- Holds the tow ring of a captured drone, and is drawn back to drop it.
- Datum: the bolt's axis, x toward its tip, from the screw that joins it to a drive link.
- It slides in plastic bores of 6.3 mm: a guide from x 7.7 to 23.7 and a cheek from x 29.7 to 36.7, its mouth countersunk to 7.5 mm at 45°. The ring, of 3 mm wire, hangs in the gap between them.
- Stroke: 14.6 mm back.
- The link's flat face lies 1.6 mm from the axis; its end has a radius of 4.2 mm. The joining screw has an M3 thread 4 mm long.
- Load: 500 N across the bolt at the ring.
- Rain and grit, no grease.
- 200 a year.

The ring loads the bolt between two supports, so it bends little. Over 6.6 mm between the bearing edges, the gap and the cheek's countersink, 500 N makes about 825 N mm. On a 6 mm bar that is 39 MPa, far below the yield of stainless 303, which also turns cleanly and needs no grease against rust.

The tip reaches x 36, so it lies 6.3 mm deep in the cheek. Drawn back by 14.6 mm, it ends 2.3 mm inside the guide, and nothing is left for the ring to hang on. A 1 mm chamfer leads the tip back into the cheek.

At the tail I mill a flat 1.5 mm from the axis, just clear of the link. It runs from x -5 to x 6, longer than the link's rounded end, and stops before the guide. The 4.5 mm of steel left under it takes the whole M3 thread.

The rest stays plain bright bar, sawn to 41 mm and faced.

CAD program (CadQuery, mm):

```python
"""Release bolt."""

import cadquery as cq

BOLT_D = 6
BOLT_L = 41
BOLT_TAIL = 5
BOLT_FLAT = 1.5

bolt = (
    cq.Workplane("YZ", origin=(-BOLT_TAIL, 0, 0))
    .circle(BOLT_D / 2)
    .extrude(BOLT_L)
    .faces(">X")
    .edges()
    .chamfer(1)
)

# the link lies on this flat
flat = (
    cq.Workplane("XY")
    .box(2 * BOLT_TAIL + 1, 8, 4 - BOLT_FLAT, centered=(False, True, False))
    .translate((-BOLT_TAIL, 0, -4))
)
hole = cq.Workplane("XY", origin=(0, 0, -4)).circle(3 / 2).extrude(8)

result = bolt.cut(flat).cut(hole)
```
